A thin wire is driven up and down by a crank pin through a small split bearing. You design the front half; the back half will follow your outline and fixings.

Datum: the pin's axis and the split plane through it, seen from the split face with the wire going up. The pin is 2 mm thick and straight for 10 mm, and its bends begin there. The webs beyond leave 13 mm between their faces. The 0.8 mm wire lies centred on the split plane. It comes down the middle to 3.5 mm above the axis, then turns to the left with a 1.2 mm radius. It is already glued into the back half when your half goes on, with the crank in place.

Keep within 3.5 mm in front of the split, 5.5 mm below the axis and 11 mm above it. The wire pushes with up to 3.7 N, at 30 rpm, dry. No glue may come near the pin. 1,200 a year.

The bearing is slow and lightly loaded: 3.7 / (2 × 10) is about 0.2 MPa. Waxed beech takes that, so I rout the cap from board and fit no metal liner.

It is 10.5 mm wide, just enough for the pin's bends to keep it in place sideways. It reaches 9 mm above the axis for a long grip on the wire and 5 mm below, and is 3 mm thick. Half of a 2.2 mm bore crosses the split face and leaves 1.9 mm of wood over the pin.

The wire's groove is 0.42 mm deep. Two halves give 0.84 mm for a 0.8 mm wire, so the faces close. The groove runs out at the left side, which is simple to rout.

Two 1 mm holes take pins driven through into the back half, so no glue is needed. One is 3 mm below the axis. The other is 6 mm above and 2.5 mm to the right, away from the wire's hook.

The model, in OpenSCAD:

```openscad
// Block cap.

$fn = 96;
eps = 0.01;

pin_d = 1;
// waxed
block_wide = 10.5;
block_thick = 3;
block_above = 9;
block_below = 5;
block_bore = 2.2;
block_pins = [[0, -3], [-2.5, 6]];
foot_y = 3.5;
foot_bend = 1.2;
foot_groove = 1;
foot_groove_depth = 0.42;

hand = -1;
pin_hole = pin_d;

rise = foot_groove / 2 - foot_groove_depth;

module block_outline() {
    translate([-block_wide / 2, -block_below])
        square([block_wide, block_above + block_below]);
}

// In from the top edge, round the bend and out through the side
module groove() {
    translate([0, foot_y + foot_bend - eps, rise])
        rotate([-90, 0, 0])
            cylinder(d = foot_groove, h = block_above + 1 - foot_y - foot_bend + eps);

    translate([hand * foot_bend, foot_y + foot_bend, rise])
        rotate(hand < 0 ? -90 : 180)
            rotate_extrude(angle = 90)
                translate([foot_bend, 0])
                    circle(d = foot_groove);

    translate([hand * (foot_bend - eps), foot_y, rise])
        rotate([0, hand * 90, 0])
            cylinder(d = foot_groove, h = block_wide - foot_bend + eps);
}

difference() {
    translate([0, 0, -block_thick])
        linear_extrude(block_thick)
            block_outline();

    rotate([0, 90, 0])
        cylinder(d = block_bore, h = block_wide + 2 * eps, center = true);

    groove();

    for (p = block_pins)
        translate([hand * p[0], p[1], -block_thick - eps])
            cylinder(d = pin_hole, h = block_thick + 2 * eps);
}
```
